Two upright walls of a pallet shuttle's frame stand 119 mm apart, and we need a cross rib to tie them together; 1,200 a year. Measure from the inboard wall's face and from the belly's underside. The floor's top is 4 high and the cover's underside 128 high.

A lifting beam 15 mm thick runs through the gap lengthwise, its middle 65 mm from the inboard wall. At its lowest its bottom edge is 58 high, and it rises from there. Two 5 mm leads, in a grommet for a 20 mm hole, pass 106 mm from the inboard wall, 106 high. The cover wants one M4 fixing on the rib, 89 mm out. Two wheels on the outer wall, each with 3.5 kN at 28 mm outside it, try to tip that wall: 196 N m.

The rib is an 8 mm S235 plate, 119 x 124, laser cut and welded on both upright edges, on the outer one only up to 90 high. The beam forces a slot open at the top: 28 wide, which leaves 6.5 mm on each side of the beam, and down to 54 high, 4 mm under its lowest position.

That leaves 50 mm of depth under the slot to carry the tipping moment. There, 196 N m / (8 × 50² / 6) = 59 MPa, which plain S235 takes easily. The slot's corners have a 5 mm radius so that they don't start a crack. The leads' 20 mm hole lies in the upright outside the slot, which carries little. But it leaves only 3 mm to the outer wall, and a weld there would melt the hole's rim and keep the grommet's flange from seating. So the weld on that edge stops at 90 high, 6 mm under the hole; the 86 mm below are still longer than the 50 mm that carry the moment. A comment in the model gives this limit for the welding drawing. The cover's M4 thread goes 11 mm deep into the top edge and is tapped after welding, where the cover really lies.

CAD program (CadQuery, mm):

```python
"""Well rib. x is measured from the shuttle's middle, with the inboard wall's face at x = 335; y is the height over the belly's underside."""

import cadquery as cq

BELLY_Y = 464
DECK_Z = 131
SKIN_T = 3
FRAME_Z = DECK_Z - SKIN_T
FLOOR_T = 4
PLATE_T = 10
WEB_T = 8
SIDE_Y = BELLY_Y - PLATE_T
WALL_Y = 325
WELL_Y = WALL_Y + PLATE_T  # the lift wells lie between WELL_Y and SIDE_Y
RIB_SCREW_Y = 424
WALL_THREAD = 11
RIB_HOLE_AT = (441, 106)
RIB_GROMMET_D = 20
CRANK_Y = 351
CRANK_T = 35
TRACK_ROLLER = (20, 47, 25)
PIN_COLLAR_L = 1.5
ROLLER_Y = CRANK_Y + CRANK_T + PIN_COLLAR_L
BEAM_Y = ROLLER_Y + TRACK_ROLLER[2] / 2
BEAM_T = 15
BEAM_BELLY_Z = 58
PITCH = {3: 0.5, 4: 0.7, 5: 0.8, 6: 1, 8: 1.25, 10: 1.5, 12: 1}
TAP_DRILL = {3: 2.5, 4: 3.3, 5: 4.2, 6: 5, 8: 6.8, 10: 8.5}


def blind_hole(d, depth, drill, deep):
    """A tapped or reamed hole under z = 0, with what is left of the drilled one, and the drill's point."""
    return (
        cq.Workplane("XZ")
        .polyline([(0, 0), (d / 2, 0), (d / 2, -depth), (drill / 2, -depth), (drill / 2, -deep), (0, -deep - 0.3 * drill)])
        .close()
        .revolve(360, (0, 0), (0, 1))
    )


def blind_thread(d, depth):
    return blind_hole(d, depth, TAP_DRILL[d], depth + 3 * PITCH[d])


beam_notch = (
    cq.Workplane("XY")
    .center(BEAM_Y, FRAME_Z)
    .rect(BEAM_T + 13, 2 * (FRAME_Z - BEAM_BELLY_Z + 4))
    .extrude(WEB_T)
    .edges("|Z")
    .fillet(5)
)
grommet_hole = cq.Workplane("XY").moveTo(*RIB_HOLE_AT).circle(RIB_GROMMET_D / 2).extrude(WEB_T)
screw_hole = (
    blind_thread(4, WALL_THREAD)
    .rotate((0, 0, 0), (1, 0, 0), -90)
    .translate((RIB_SCREW_Y, FRAME_Z, WEB_T / 2))
)

rib = (
    cq.Workplane("XY")
    .center((WELL_Y + SIDE_Y) / 2, (FLOOR_T + FRAME_Z) / 2)
    .rect(SIDE_Y - WELL_Y, FRAME_Z - FLOOR_T)  # welded on both upright edges, on the outer one only up to y = 90, clear of the grommet
    .extrude(WEB_T)
    .cut(beam_notch)
    .cut(grommet_hole)
    .cut(screw_hole)
)

result = rib
```
